Between the fuel bay and the firewall the drone's pod is a thin 2 mm plastic shell, and it needs a frame to keep its shape. The engine unit behind it weighs 5.5 kg and puts about 300 N through the shell at 5.7 g.

The datum is the shell's seam, on the centreline at this station. Inside, the shell is about 335 mm wide at the seam and reaches 59 mm above it and 217 mm below. A 6 mm thick sill runs along each side at seam height, from the shell inward to 149 mm from the centre.

A fuel hose and several leads pass within 45 mm of the centre, 75 to 170 mm below the seam. With the wing off, a hand must reach through to four M8 bolts on the firewall, about 110 mm further aft: 56 mm each side, at the seam and 100 mm below it. Petrol may drip here. 100 a year.

The frame only has to hold the shell's outline, so it can be an open ring. I cut it by laser from 6 mm birch plywood and varnish it against petrol. The outside follows the shell with a line of adhesive, about 334 mm wide and 274 mm high.

The window is 256 mm wide and runs from 33 mm above the seam to 187 mm below. It passes a hand, the hose and the leads, and all four engine bolts lie in view. Corners of 60 mm radius follow the shell and leave no sharp place for a crack to start.

About 29 mm of wood remains below and 25 mm above. The sides are 39 mm wide, but each has a notch for its sill, which leaves 24 mm to the window's rounded corner; the bonded sill bridges that place.

CAD program (build123d, mm):

```python
"""Rear frame. x runs across from the centreline and y up from the runway; the seam, the brief's datum, lies at y = 559.2.
The frame stands upright, and the pod's seam rises aft by 3 degrees."""

import math
from build123d import *

def sin(angle):
    return math.sin(math.radians(angle))


def cos(angle):
    return math.cos(math.radians(angle))


def tan(angle):
    return math.tan(math.radians(angle))


BOND = 0.15  # line of adhesive (methacrylate; epoxy on foam) between a shell and what it is bonded to
SLOT = 0.2  # play of a tenon in its slot
FIT = 0.05  # between flat faces that are bonded
STOUT = 6
HEAVY = 12
POD_WALL = 2
POD_Z = 474
POD_PITCH = 3
POD_DRAFT, NOSE_DRAFT = 1.6, 2
POD_ROWS = [(0, 0, 0, 0, 2, 2.3, 0, 0, 0, 0), (0, 33, 31, 98, 2, 2.5, 0, 0, 0, 0), (45, 88, 79, 150, 2.1, 2.9, 0, 0, 0, 0),
            (160, 141, 135, 187, 2.2, 3.6, 0, 0, 0, 0), (330, 174, 170, 208, 2.3, 4.4, 0, 0, 0, 0), (540, 177, 164, 221, 2.4, 5, 0, 0, 0, 0),
            (740, 173, 133, 230, 2.6, 5.5, 4, 0, 0, 0), (880, 172, 119, 233, 3, 6, 12, 0, 0, 0), (970, 172, 119, 233, 3.8, 6, 14, 0, 0, 0),
            (1045, 172, 134, 233, 7.5, 6, 10, 0, 0, 0), (1115, 172, 151, 233, 13, 6, 7, 0, 0, 0), (1220, 172, 156, 233, 12, 6, 7, 0, 0, 0),
            (1400, 172, 112, 233, 6, 6.2, 6, 0, 0, 0), (1560, 171, 66, 232, 4.4, 6, 2, 0, 0, 0), (1690, 168, 53, 206, 3.4, 4.1, 0, 0, 0, 0),
            (1790, 165, 46, 180, 3.1, 3.4, 0, 0, 0, 0)]
CHEEK_HALF = 50
CHIN_HALF = 105
FRAME_Y, FRAME_THICK = (130, 520, 965, 1475, 1625), (HEAVY, STOUT, STOUT, STOUT, STOUT)
BAY_HALF = 149
SILL_OUT = BAY_HALF + 2 * FIT
CRANK_Z = -50


def span(x0, x1, y0, y1):
    return outline([(x0, y0), (x1, y0), (x1, y1), (x0, y1)])


def outline(corners):
    return Face(Wire.make_polygon([Vector(*c) for c in corners]))


def arcs(points):
    """A chain of arcs through an odd number of points."""
    points, edges = [Vector(*p) for p in points], []
    for a, b, c in zip(points[::2], points[1::2], points[2::2]):
        bent = (b - a).cross(c - a).length / (c - a).length > 0.002
        edges.append(Edge.make_three_point_arc(a, b, c) if bent else Edge.make_line(a, c))
    return edges


def lines(*points):
    return [Edge.make_line(Vector(*a), Vector(*b)) for a, b in zip(points, points[1:])]


def solve(function, target, low, high):
    """Where a rising function reaches the target."""
    for _ in range(30):
        middle = (low + high) / 2
        low, high = (middle, high) if function(middle) < target else (low, middle)
    return low


def spot(place, x=0, y=0, z=0):
    return (place * Pos(x, y, z)).position


ON_POD = Pos(0, 0, POD_Z) * Rot(POD_PITCH, 0, 0)


def rounded(face, radius):
    return face.fillet_2d(radius, face.vertices())


def blend(rows, u):
    """The row at u, 0 to 1, on the cubic spline whose poles are the given rows."""
    count = len(rows) - 3
    knots, t = [0] * 3 + list(range(count + 1)) + [count] * 3, u * count
    k = max(0, min(int(t), count - 1))
    poles = list(rows[k:k + 4])
    for step in (1, 2, 3):
        for j in range(3, step - 1, -1):
            share = (t - knots[j + k]) / (knots[j + k + 4 - step] - knots[j + k])
            poles[j] = [a + share * (b - a) for a, b in zip(poles[j - 1], poles[j])]
    return poles[3]


def hull_line(rows, u, side, angle, base=0):
    y, half, up, down, n_up, n_down, tumble, drop, cheek, chin = blend(rows, u)
    n, high = (n_up, up) if side > 0 else (n_down, down)
    r = (abs(cos(angle)) ** n + abs(sin(angle)) ** n) ** (-1 / n)
    rise = r * sin(angle)
    z = base + (high - base) * rise
    swell = cheek * math.exp(-abs((drop + side * z - CRANK_Z) / CHEEK_HALF) ** 3) - (side > 0) * tumble * rise ** 2
    x = r * cos(angle) * (half - z * tan(POD_DRAFT) + swell)
    z += (side < 0) * chin * math.exp(-abs(x / CHIN_HALF) ** 3) * rise
    return Vector(x, y + z * tan(NOSE_DRAFT) * max(0, 1 - y / 300) ** 2, drop + side * z)


def hull_point(rows, u, side, angle, inset=0, base=0):
    """A point inset below the surface, and the outward normal. side is 1 above the seam; angle runs 0 to 180 from the left."""
    here = hull_line(rows, u, side, angle, base)
    along, around = hull_line(rows, u + 1e-5, side, angle, base) - here, hull_line(rows, u, side, angle + 0.01, base) - here
    normal = along.normalized().cross(around.normalized()).normalized() * side
    return here - normal * inset, normal


def ring_angles(count):
    return [k * 180 / count + 7 * sin(4 * k * 180 / count) for k in range(count + 1)]


def bulkhead(y, thickness, place=ON_POD, ease=0):
    """The outline that fits the pod between two faces at y; x across, y up. place: the pod, as the bulkhead's own axes see it."""
    halves = []
    for side in (-1, 1):
        points = []
        for angle in ring_angles(36)[1:-1][:18]:
            at = lambda u: spot(place, *hull_point(POD_ROWS, u, side, angle, POD_WALL + BOND + ease * (side > 0))[0])
            faces = [at(solve(lambda u: at(u).Y, y + k * thickness / 2, 0.05, 1)) for k in (-1, 1)]
            middle = spot(place, 0, y, 0).Z
            points.append(min(((p.X, p.Z) for p in faces), key=lambda p: math.hypot(p[0], p[1] - middle)))
        halves.append(points + [(-x, z) for x, z in points[-2::-1]])
    return Face(Wire([*arcs(halves[0]), *arcs(halves[1]), *lines(halves[0][0], halves[1][0]), *lines(halves[0][-1], halves[1][-1])]))


def seam_height(y):
    return POD_Z + y * tan(POD_PITCH)


def sill_notches(z):
    half = STOUT / 2 + 0.35
    return [span(k * (SILL_OUT - SLOT / 2), k * 200, z - half, z + half) for k in (-1, 1)]


def window(half, low, high, radius):
    return rounded(span(-half, half, low, high), radius)


index = 4
cuts = [window(128, 372, 592, 60)]
top = None

y = FRAME_Y[index]
with BuildPart() as part:
    with BuildSketch():
        add(bulkhead(y, FRAME_THICK[index]))
        for cut in [*cuts, *([span(-200, 200, top, 2 * top)] if top else []), *(index > 1) * sill_notches(seam_height(y))]:
            add(cut, mode=Mode.SUBTRACT)
    extrude(amount=FRAME_THICK[index] / 2, both=True)

result = part.part
```
